On a plastic shaft that turns at 900 rpm in a toy, one collar has to seat a clutch spring, turn a metal sleeve with the shaft and carry a magnet past a sensor. The shaft is 3.6 mm across, 3.5 mm beyond 1.8 mm, with a flat 1.25 mm from its axis. Measured outward from the spring's end, where it bears with 9 N and is 6 mm across, the sleeve begins at 1.8 mm: 4 mm outside, 0.2 mm wall, screwed to the shaft further out, with a notch 1.3 mm wide and 1.1 mm long over the flat. The round magnet, 1 x 1 mm, passes the sensor at 3.5 mm and points outward 135 degrees from the flat, clockwise seen from the spring; a fixed barrel of 7.7 mm bore surrounds everything up to 1.9 mm. Yearly need: 200,000.

All three jobs fit in one nylon moulding, 7.5 mm across and 5.1 mm long, which leaves 0.1 mm all round in the barrel.

A D-shaped bore of 3.55 mm is pressed on the 3.6 mm shaft. The flat sets the collar's angle, and with it the magnet's. Nylon creeps, so the press fit alone should not hold 9 N for years. The sleeve's end therefore stands against a shoulder at 1.8 mm and backs the collar up.

Beyond the shoulder a 4.06 mm socket takes the sleeve. A key in it, 1.2 mm wide and 1 mm long, enters the notch, so the sleeve's screw hole lines up with the shaft's.

The magnet is pressed into a 0.95 mm pocket from outside and ends about 0.1 mm under the surface, where nothing can rub on it. Nearly 0.6 mm of wall remains between pocket and socket. The pocket lies across the mould's opening, so it takes a slide.

The model, in OpenSCAD:

```openscad
// Clutch collar. Pressed on the shaft's flat: the clutch spring's seat, the sleeve's socket and the magnet's carrier. Its x points to the magnet.
// The origin lies on the shaft's axis, 6.7 mm from the collar's spring end, on the spring's side; outward is -z

$fn = 96;
eps = 0.01;

SLEEVE_D = 4;
SLEEVE_FROM = 8.5;
CORE_FLAT = 1.25;
KEY_W = 1.2;
KEY_L = 1;
BARREL_END = -8.6;
CLUTCH_SEAT = -2.1;
CLUTCH_L = 4.6;
COLLAR_D = 7.5;
COLLAR_FROM = CLUTCH_SEAT - CLUTCH_L;
COLLAR_END = -11.8;
COLLAR_SEAT_D = 3.6;
MAGNET_D = 1;
MAGNET_T = 1;
MAGNET_X = -10.2;
MAGNET_ANGLE = -45;  // the flat lies 90 - MAGNET_ANGLE = 135 degrees from the magnet; the magnet is small, so that its return field doesn't trip the sensor

// A round section with the shaft's driving flat on +y.
module d_section(d, flat) {
    difference() {
        circle(d = d);
        translate([-d / 2 - eps, flat]) square([d + 2 * eps, d]);
    }
}

// A press fit for the 1 x 1 magnet.
module magnet_seat(length = 2) {
    translate([COLLAR_D / 2 - MAGNET_T - 0.15, 0, MAGNET_X])
        rotate([0, 90, 0])
            cylinder(r = MAGNET_D / 2 - 0.025, h = length);
}

r = COLLAR_D / 2;
socket = SLEEVE_D / 2 + 0.03;
mouth = COLLAR_SEAT_D / 2;
turn = [0, 0, -MAGNET_ANGLE];

difference() {
    union() {
        rotate_extrude()
            polygon([[0, COLLAR_FROM], [r, COLLAR_FROM], [r, BARREL_END - 0.2], [r - 0.08, COLLAR_END + 0.3], [r - 0.35, COLLAR_END],
                     [socket + 0.3, COLLAR_END], [socket, COLLAR_END + 0.4], [socket, -SLEEVE_FROM], [0, -SLEEVE_FROM]]);
        rotate(turn)
            translate([-KEY_W / 2, CORE_FLAT + 0.3, -SLEEVE_FROM - KEY_L])
                cube([KEY_W, 0.8, KEY_L + eps]);
    }
    rotate(turn)
        translate([0, 0, COLLAR_END])
            linear_extrude(-COLLAR_END)
                d_section(COLLAR_SEAT_D - 0.05, CORE_FLAT);
    rotate_extrude()
        polygon([[0, COLLAR_FROM + eps], [mouth + 0.1, COLLAR_FROM + eps], [mouth + 0.1, COLLAR_FROM],
                 [mouth - 0.6, COLLAR_FROM - 0.6], [0, COLLAR_FROM - 0.6]]);
    magnet_seat();
}
```
